- End stop for a sprung arm at the front of a tracked robot. Yearly need: 120.
- It lies across two aluminium side beams, each 7.94 mm thick, with inner faces 86 mm apart and aligned 10 mm reamed holes.
- Two steel arm plates, 6.35 mm thick, swing round it in slots 14.4 mm wide. Their middles are 5 mm inside the beams' faces.
- When the robot lands on its nose, each plate strikes with about 1.7 kN.
- A wheel passes 12 mm below the pin's axis.
- The outer beam goes on last. Other parts hold the two beams together and set their distance.
- Mud, water and grit.

Other parts already hold the beams together, so the pin needs no screws and is held by its own shape. A body 85.9 mm long stands between the beams with 0.1 mm of play, and a spigot at each end sits in a reamed hole. Each spigot ends 0.5 mm below the beam's outer face.

The body is 13.94 mm thick, to move freely in the 14.4 mm slots, and clears the wheel by 5 mm. The 1.7 kN blow lands close to the beam, so bending stays small. At the spigot's shoulder it is 1,700 N × 3.7 mm on a 9.94 mm section, or about 65 MPa.

The plates strike the same two places each time, in grit. Stainless 420 is harder than 304 once it is hardened and tempered, so the pin is turned from bar bought in that state. It then resists denting better, though it rusts more readily, so the pin is passivated. It is a plain turned part, with chamfered ends to enter the holes.

The part in FreeCAD (millimetres):

```python
"""Stop pin. Shut in between the beams; both nose plates meet it at the ends of their swing"""

import FreeCAD as App
import Part
from FreeCAD import Vector

BEAM = 7.94
RUN = 0.06
BEAM_W = 43
PIN_D = 14
SPIGOT_D = 10


def half_section(*corners):
    """The half section of a turned piece; a corner is (diameter, z), or (diameter, z, chamfer)."""
    points = [Vector(c[0] / 2, 0, c[1]) for c in corners]
    cut = []
    for k, (point, corner) in enumerate(zip(points, corners)):
        sides = (points[k - 1], points[(k + 1) % len(points)])
        cut += [point + (side - point).normalize() * corner[2] for side in sides] if len(corner) > 2 else [point]
    return Part.Face(Part.makePolygon(cut + cut[:1]))


def pin_section(d, length, plate):
    """A pin between two plates, with a spigot in each."""
    spigot, end = SPIGOT_D - RUN, plate - 0.5
    return half_section((0, -end), (spigot, -end, 0.5), (spigot, 0), (d, 0, 0.2), (d, length, 0.2), (spigot, length), (spigot, length + end, 0.5), (0, length + end))


result = pin_section(PIN_D - RUN, 2 * BEAM_W - 0.1, BEAM).revolve(Vector(0, 0, 0), Vector(0, 0, 1), 360)
Part.show(result)
```
